Design the front piece of a server drive-bay blank: it faces the aisle, lets air in and gives finger and thumb a hold for a 30 N pull. The bay is 76 mm wide at 16 mm pitch. The origin is on the front face of the tray's front wall, midway across and 7.8 mm above the tray's underside, with y forward and x to the right as seen from the tray; the face is at y = 16. That 1.5 mm wall and a 0.05 mm spring sheet have slots 2.3 mm wide and 1.9 mm high at (−32.3, ±3.85), (−17.8, 3.85) and (31.4, ±3.85), and a round 1.9 mm hole at (−5.2, 0.4). The sheet's bent edges reach y = 5.8 round top, bottom and left end. A latch slider, 11 mm high, enters from the right and moves 5.4 mm. Its button spans x 7.5 to 15.5 and y 7.2 to 14.25; its teeth, at z = ±2.45, have their backs at y = 4.2; its stop barbs end at x = 27.5, z 4.3 to 5.4. A spring of 5 mm bore lies at y = 10.5, from x = −3.9 to 7.5; a 4 mm long spigot on the button stands in its right end. UL 94 V-0, 200,000 a year.

V-0 PC-ABS, injection moulded, with the mould opening along y. The body is 75.6 × 15.6 mm, cored from behind. Behind a step sloped at 30 degrees, which rides into the bay's mouth, a narrower neck leaves the sheet's fingers room to flex.

Two pockets, 5.5 mm deep, take thumb and finger and let the air in. The middle block overhangs the left one by 2.3 mm as a lip 1.5 mm thick. A 30 N pull over a 10 mm fingertip bends it at 18 MPa.

One long slide from the right forms the slider's whole track, so the track widens outward by 0.5 degree a side. It also forms a 4.6 mm pip that seats the spring. Ribs from the upper and lower walls back the button and teeth, and one pair stops the barbs.

Six 1.8 mm posts go through sheet and wall and are heat staked to 3.8 mm heads, so no screws are needed.

The model, in CadQuery:

```python
"""Bezel."""

import cadquery as cq
from math import radians, sin, tan

DRAFT = 0.5
SLOPE = tan(radians(DRAFT))
MID = 7.8  # height of the latch's axis, and so of the origin, over the tray's underside
TRAY_H = 15.2
WALL = 1.5
INSIDE_R = 0.4
EDGE_R = 0.3
VENT_PITCH = 4.45
ROW = VENT_PITCH * sin(radians(60))
END_POST_X, WEB_POST_X, MID_POST_X, LATCH_POST_X = -32.3, -4 * VENT_PITCH, -5.2, 31.4
END_POSTS = [(END_POST_X, ROW), (END_POST_X, -ROW)]
LATCH_POSTS = [(LATCH_POST_X, ROW), (LATCH_POST_X, -ROW)]
WEB_POST, MID_POST = (WEB_POST_X, ROW), (MID_POST_X, 0.4)
POSTS = [*END_POSTS, WEB_POST, MID_POST, *LATCH_POSTS]
POST_D, POST_HOLE, POST_SLOT = 1.8, 1.9, 2.3  # all holes locate the bezel in height, only the middle one across
HEAD_D, HEAD_H, DISH_D, DISH_H = 3.8, 0.5, 2.8, 0.1
BEZEL_W, BEZEL_H, FACE_Y, BEZEL_R = 75.6, 2 * MID, 16, 0.6
STEP_Y, SHOULDER_Y, SHOULDER = 6.4, 7.2, 30  # the step is sloped by so many degrees, to ride into the bay's mouth
NECK_X, NECK_LOW, NECK_TOP = (-36.9, 37.4), -7.3, 6.9
POCKET_Y, POCKET_DRAFT = 10.5, 3
GRIP_POCKET, LATCH_POCKET, LIP_X = (-29.3, -15.5), (8.8, 27.9), -13.2
GROOVE = (3.5, 4.2)  # behind the finger lip
INNER_Y = FACE_Y - WALL
BORDER, BORDER_W, BORDER_H = 0.7, 0.4, 0.2  # line round each of the three faces
WINDOW_Y, TONGUE_Y, TONGUE_H = 1.2, 2.4, 2.6
INLET, ROOM_X, ROOM_H, PLENUM_Y = (-28.6, -16.2), 35.7, 11.4, 3  # air inlet and cored rooms
RIB, BOSS_D = 1.2, 2.2
CHANNEL_X, CHANNEL_Y, CHANNEL_H = -3.9, (7, 14.4), 11  # the slider's channel at its inner end
BUTTON_RIB, STOP_RIB, RIB_Z = (7.7, 8.9), (27.5, 29.5), 4.4  # they back the button and stop the barbs
TOOTH_RIB, TOOTH_RIB_Z = (34.2, 36.2), 1.6
PLAY = 0.25
AXIS_Y = POCKET_Y  # the spring's axis
BACK_Y = 4.2
PILOT_D, PIP_L = 4.6, 2  # a pip of the bezel and a spigot of the slider seat the spring, and meet to end the stroke
SHEET, BEND_R = 0.05, 0.5


def forward(y):
    """Workplane that faces the aisle; its own y points down."""
    return cq.Workplane(cq.Plane((0, y, 0), (1, 0, 0), (0, 1, 0)))


def backward(y):
    """Workplane that faces the backplane; its own y points up."""
    return cq.Workplane("XZ", origin=(0, y, 0))


def room(plane, span, height, depth, middle=0, radius=0):
    """A drafted block over a span of x; a radius rounds the sides and the far end of one that runs forward."""
    block = plane.moveTo(sum(span) / 2, middle).rect(span[1] - span[0], height).extrude(depth, taper=DRAFT)
    if radius:
        block = block.edges("not <Y").fillet(radius)
    return block


def post_hole(post):
    hole = backward(0).moveTo(*post)
    if post == MID_POST:
        return hole.circle(POST_HOLE / 2)
    return hole.slot2D(POST_SLOT, POST_HOLE)


def pilot(x, length, nose):
    """A cross of ribs with a tapered nose, which stands in the spring's end."""
    seat = (x - PLAY, AXIS_Y, 0)
    cross = (
        cq.Workplane("YZ", origin=seat).rect(2 * PILOT_D, RIB).extrude(PLAY + length)
        .union(cq.Workplane("YZ", origin=seat).rect(RIB, 2 * PILOT_D).extrude(PLAY + length))
    )
    return (
        cq.Workplane("YZ", origin=seat)
        .circle(PILOT_D / 2)
        .extrude(PLAY + length)
        .faces(">X").edges().chamfer(nose)
        .intersect(cross)
    )


def bezel_pocket(span):
    """A finger pocket, lofted from its mouth to its narrower floor."""
    width, height, depth = span[1] - span[0], 2 * BEZEL_H, FACE_Y - POCKET_Y
    narrowing = 2 * depth * tan(radians(POCKET_DRAFT))
    return (
        backward(FACE_Y)
        .center(sum(span) / 2, 0)
        .rect(width, height)
        .workplane(offset=depth)
        .rect(width - narrowing, height - narrowing)
        .loft()
    )


def inlet():
    return room(backward(POCKET_Y), INLET, ROOM_H, POCKET_Y - PLENUM_Y)


def channel(reach):
    """The slider's channel, from the spring's seat through the window in the bezel's end and on to x = reach."""
    back, front = CHANNEL_Y
    teeth, window, mouth = STOP_RIB[1], ROOM_X - 0.2, (reach - CHANNEL_X) * SLOPE
    half = CHANNEL_H / 2
    way = (
        cq.Workplane("XY")
        .polyline([
            (CHANNEL_X, back), (teeth, back - (teeth - CHANNEL_X) * SLOPE), (teeth, BACK_Y - PLAY),
            (window, BACK_Y - PLAY - (window - teeth) * SLOPE), (window, WINDOW_Y), (reach, WINDOW_Y),
            (reach, front + mouth), (CHANNEL_X, front),
        ])
        .close()
        .extrude(BEZEL_H, both=True)
    )
    sides = (
        cq.Workplane("XZ")
        .polyline([(CHANNEL_X, -half), (reach, -half - mouth), (reach, half + mouth), (CHANNEL_X, half)])
        .close()
        .extrude(-FACE_Y)
    )
    tongue = (
        cq.Workplane("XY")
        .box(2 * WALL, TONGUE_Y, TONGUE_H, centered=(False, False, True))
        .translate((NECK_X[1] - 2 * WALL, 0, 0))
    )
    return way.intersect(sides).cut(tongue)


def lip_groove():
    """The upper half of the groove behind the finger lip, run on past the bezel's top."""
    width, depth = GROOVE
    return (
        cq.Workplane(cq.Plane((0, 0, BEZEL_H), (1, 0, 0), (0, 0, -1)))
        .moveTo(LIP_X, -INNER_Y)
        .hLine(-width)
        .vLine(depth)
        .hLine(width - BEZEL_R)
        .tangentArcPoint((BEZEL_R, -BEZEL_R))
        .close()
        .extrude(BEZEL_H, taper=DRAFT)
    )


def stake(post):
    """A post as it is staked: swollen to fill its hole in the tray's wall, under a dished head."""
    wall = WALL + (TRAY_H - MID - post[1]) * SLOPE
    head = (
        backward(-wall).moveTo(*post).circle(HEAD_D / 2).extrude(HEAD_H)
        .faces("<Y").workplane(centerOption="CenterOfMass").hole(DISH_D, DISH_H)
    )
    return (
        backward(SHEET).moveTo(*post).circle(POST_D / 2).extrude(SHEET)
        .union(post_hole(post).extrude(wall))
        .union(head)
    )


# Three blocks with two finger pockets between them
outline = cq.Sketch().rect(BEZEL_W, BEZEL_H).vertices().fillet(BEZEL_R)
bezel = (
    forward(SHOULDER_Y).placeSketch(outline).extrude(FACE_Y - SHOULDER_Y, taper=DRAFT)
    .union(backward(SHOULDER_Y).placeSketch(outline).extrude(SHOULDER_Y - STEP_Y, taper=SHOULDER))
)
for span in (GRIP_POCKET, LATCH_POCKET):
    bezel = bezel.cut(bezel_pocket(span))
faces = bezel.faces(">Y")
bezel = faces.edges().fillet(EDGE_R)
for box in [face.BoundingBox() for face in faces.vals()]:
    bezel = bezel.cut(
        backward(FACE_Y)
        .moveTo(box.center.x, 0)
        .rect(box.xlen - 2 * BORDER, box.zlen - 2 * BORDER)
        .rect(box.xlen - 2 * (BORDER + BORDER_W), box.zlen - 2 * (BORDER + BORDER_W))
        .extrude(BORDER_H)
    )

# Neck, which carries the spring sheet's fingers
bezel = bezel.union(
    room(backward(SHOULDER_Y), NECK_X, NECK_TOP - NECK_LOW, SHOULDER_Y - SHEET, middle=(NECK_TOP + NECK_LOW) / 2)
)
bezel = bezel.faces("<Y").edges("not >X").chamfer(BEND_R)

# Cored from behind: end block, centre block and the room behind the slider; a plenum spreads the inlet's air
for span, y in (
    ((-ROOM_X, GRIP_POCKET[0] - RIB), INNER_Y),
    ((INLET[1] + WALL, MID_POST_X), POCKET_Y - WALL),
    ((LIP_X + RIB, MID_POST_X), INNER_Y),
):
    bezel = bezel.cut(room(forward(SHEET), span, ROOM_H, y - SHEET, radius=INSIDE_R))
bezel = bezel.cut(room(forward(SHEET), (MID_POST_X + RIB, ROOM_X), ROOM_H, CHANNEL_Y[0] + SHEET))
bezel = bezel.cut(inlet())
bezel = bezel.cut(room(forward(SHEET), (INLET[0], INLET[1] + 2 * WALL), ROOM_H, PLENUM_Y - SHEET))
groove = lip_groove()
bezel = bezel.cut(groove).cut(groove.mirror("XY"))

# Bosses under the posts, each tied to a wall
tie = GRIP_POCKET[0] - RIB
bezel = bezel.union(
    backward(INNER_Y)
    .pushPoints([((x + tie) / 2, z) for x, z in END_POSTS])
    .slot2D(tie - END_POST_X + BOSS_D, BOSS_D)
    .extrude(INNER_Y - SHEET, taper=DRAFT)
)
bezel = bezel.union(backward(INNER_Y).moveTo(*MID_POST).circle(BOSS_D / 2).extrude(INNER_Y - SHEET, taper=DRAFT))
for y, posts in ((PLENUM_Y, [WEB_POST]), (BACK_Y, LATCH_POSTS)):
    bezel = bezel.union(
        backward(y)
        .pushPoints([(x, z / ROW * (ROW + 0.7)) for x, z in posts])
        .slot2D(2 * 0.7 + BOSS_D, BOSS_D, 90)
        .extrude(y - SHEET, taper=DRAFT)
    )

# Ribs from the upper and lower wall back the button and the teeth; the stop ribs run on to the posts' bosses
outer = ROOM_H / 2 + 0.2
for span, z in ((BUTTON_RIB, RIB_Z), ((STOP_RIB[0], LATCH_POST_X), RIB_Z), (TOOTH_RIB, TOOTH_RIB_Z)):
    for side in (1, -1):
        bezel = bezel.union(
            room(backward(CHANNEL_Y[0]), span, outer - z, CHANNEL_Y[0] - SHEET, middle=side * (outer + z) / 2)
        )
bezel = bezel.cut(channel(BEZEL_W))

# The spring's pip, and the posts
bezel = bezel.union(pilot(CHANNEL_X, PIP_L, RIB))
for post in POSTS:
    bezel = bezel.union(stake(post))

result = bezel
```
